The power and control electronics of a small mill, about 3.5 kg, ride on this tray and slide out to the rear for service. Datum: centreline, rear wall's inner face, floor top; (x, y forward), mm. 300 a year.

- Side walls x ±153.5. Rear wall studs M4, x -36 and 76, z 20.5.
- Fan on the rear wall: x -148 to -88, z 3 to 63; its screws reach 21.9 in from the wall.
- Supply (92, 381.5): M4 screws from below, ±25, ±75.
- M3 fixings: inverter (-114.5, 93.5) ±26, ±66; filter (46, 28.5) ±31, 0; relay (92, 206.5) 0, ±44; drivers (-37; 88.5, 212.5, 336.5) 0, ±56.
- Control board (-78, 445.5): six M3 fixings, x 0, ±65, y ±40.
- Plug panel posts, M3 with 6 mm studs (109, 95.5): ±27.5, ±54.5.
- Earth studs M4: (140, 29.5), (50, 88.5).
- Earth must pass through the tray, from stud to stud and to bare metal cases. Screw heads must not scrape the floor.

Paint would insulate the units from each other, so the tray is bare galvanised steel, 1.5 mm thick, laser-cut and bent. The zinc protects it and still conducts.

Both long edges are bent down as runners, 7.5 mm high overall. They hold the sheet 6 mm off the floor, which clears the 3.1 mm heads of the supply's screws, and by 1.5 mm the studs of the plug panel's posts, which reach 4.5 mm below the sheet. The tray is 304 mm wide and has 1.5 mm of play at each side wall. It is 471 mm long, which carries the control board at the front.

At the rear the sheet stops 22.5 mm from the wall, 0.6 mm clear of the fan's screws. Only a tab, 136 mm wide, runs back to the wall and turns up against it. Two 5.5 mm holes take the wall's M4 studs with room to adjust, so wall and tray come out as one.

Most units sit on pressed-in studs, because nobody can hold a nut under the tray once it is in. The supply has its own threads and takes clearance holes.

CAD program (FreeCAD, mm):

```python
"""Drawer. It carries the electrics, slides on the floor on two runners, and comes out with the rear box.

The origin is the machine's: the rear wall's inner face lies at y = -278.5, and the floor's top at z = 17.
"""

import math
import FreeCAD as App
import Part
from FreeCAD import Vector

X = Vector(1, 0, 0)
Y = Vector(0, 1, 0)
Z = Vector(0, 0, 1)
CLEARANCE = {3: 3.4, 4: 4.5, 5: 5.5, 6: 6.6}
CLINCH_HOLE = 4.2  # for self-clinching nuts and standoffs M3


def grid(xs, ys, zs):
    return [Vector(x, y, z) for x in xs for y in ys for z in zs]


def pair(half, middle=0):
    return (middle - half, middle + half)


def at(places, *origins):
    return [origin + place for origin in origins for place in places]


SHEET = 1.5  # tray and rear wall, bent with an inner radius of one thickness
FLOOR_Z, FLOOR_T = 15, 2
SOLE_Z = FLOOR_Z + FLOOR_T
BOX_REAR = -280
DRAWER_HALF, DRAWER_REAR, DRAWER_FRONT, DRAWER_Z, DRAWER_TAB, DRAWER_TAB_H = 152, -256, 215, SOLE_Z + 7.5, (-48, 88), 22
DRAWER_STUDS = grid((-36, 76), [BOX_REAR + SHEET], [DRAWER_Z + 13])  # welded to the rear box
SUPPLY = Vector(92, 103, DRAWER_Z)
INVERTER = Vector(-114.5, -185, DRAWER_Z)
INVERTER_FOOT = 142
FILTER, FILTER_SIZE = Vector(46, -250, DRAWER_Z), (50, 40, 28)
RELAY, RELAY_SIZE = Vector(92, -72, DRAWER_Z), (111, 76, 45)
DRIVERS = [Vector(-37, y, DRAWER_Z) for y in (-190, -66, 58)]
BOARD_SIZE = (140, 90)
BOARD_INSET = 5
BOARD = Vector(-78, 167, DRAWER_Z)
BOARD_HOLES = grid((0, *pair(BOARD_SIZE[0] / 2 - BOARD_INSET)), pair(BOARD_SIZE[1] / 2 - BOARD_INSET), [0])
PLUG_PANEL_SIZE = (64, 118)
PLUG_PANEL = Vector(109, -183, DRAWER_Z)
EARTH = Vector(140, -249, DRAWER_Z)  # for the inlet's earth alone
BONDING = Vector(50, -190, DRAWER_Z)
SUPPLY_SCREWS = at(grid(pair(25), pair(75), [0]), SUPPLY)
INVERTER_STUDS = at(grid(pair(26), pair(INVERTER_FOOT / 2 - 5), [0]), INVERTER)
FILTER_STUDS = at(grid(pair(FILTER_SIZE[0] / 2 + 6), [0], [0]), FILTER)
RELAY_STUDS = at(grid([0], pair(RELAY_SIZE[1] / 2 + 6), [0]), RELAY)
DRIVER_STUDS = at(grid([0], pair(56), [0]), *DRIVERS)
EARTH_STUDS = [EARTH, BONDING]
BOARD_SCREWS = at(BOARD_HOLES, BOARD)
PLUG_POSTS = at(grid(*(pair(size / 2 - 4.5) for size in PLUG_PANEL_SIZE), [0]), PLUG_PANEL)
UNIT_STUDS = INVERTER_STUDS + FILTER_STUDS + RELAY_STUDS + DRIVER_STUDS


def rods(places, d, direction=-Z):
    """Cylinders through the sheet, from each place along the direction."""
    return [Part.makeCylinder(d / 2, SHEET, place, direction) for place in places]


def outline(points, radii):
    """A face of a polygon; radii rounds the square corners with those numbers."""
    edges = []
    for k, point in enumerate(points):
        following = (k + 1) % len(points)
        back = (points[k - 1] - point).normalize()
        ahead = (points[following] - point).normalize()
        radius = radii.get(k, 0)
        start, end = point + back * radius, point + ahead * radius
        if radius:
            middle = point + (back + ahead) * (radius * (1 - math.sqrt(0.5)))
            edges.append(Part.Arc(start, middle, end).toShape())
        edges.append(Part.LineSegment(end, points[following] - ahead * radii.get(following, 0)).toShape())
    return Part.Face(Part.Wire(edges))


def folded(normal, points, t=SHEET):
    """A face of a strip bent squarely to the left, to an inner radius of t. Its metal lies to the left of the points."""
    lefts = [normal.cross((b - a).normalize()) for a, b in zip(points, points[1:])]
    others = [points[0] + lefts[0] * t]
    others += [p + (a + b) * t for p, a, b in zip(points[1:], lefts, lefts[1:])]
    others.append(points[-1] + lefts[-1] * t)
    radii = {}
    for k in range(1, len(points) - 1):
        radii[k], radii[2 * len(points) - 1 - k] = 2 * t, t
    return outline(points + others[::-1], radii)


wall = BOX_REAR + SHEET
runners = [
    Vector(DRAWER_HALF, DRAWER_FRONT, SOLE_Z),
    Vector(DRAWER_HALF, DRAWER_FRONT, DRAWER_Z),
    Vector(-DRAWER_HALF, DRAWER_FRONT, DRAWER_Z),
    Vector(-DRAWER_HALF, DRAWER_FRONT, SOLE_Z),
]
drawer = folded(-Y, runners).extrude(-Y * (DRAWER_FRONT - DRAWER_REAR))
tab = [
    Vector(DRAWER_TAB[0], wall, DRAWER_Z + DRAWER_TAB_H),
    Vector(DRAWER_TAB[0], wall, DRAWER_Z - SHEET),
    Vector(DRAWER_TAB[0], DRAWER_REAR, DRAWER_Z - SHEET),
]
drawer = drawer.fuse(folded(X, tab).extrude(X * (DRAWER_TAB[1] - DRAWER_TAB[0]))).removeSplitter()

holes = rods(DRAWER_STUDS, CLEARANCE[5], Y)
holes += rods(SUPPLY_SCREWS, CLEARANCE[4])
holes += rods(UNIT_STUDS, 3)
holes += rods(EARTH_STUDS, 4)
holes += rods(PLUG_POSTS + BOARD_SCREWS, CLINCH_HOLE)

result = drawer.cut(holes)
Part.show(result)
```
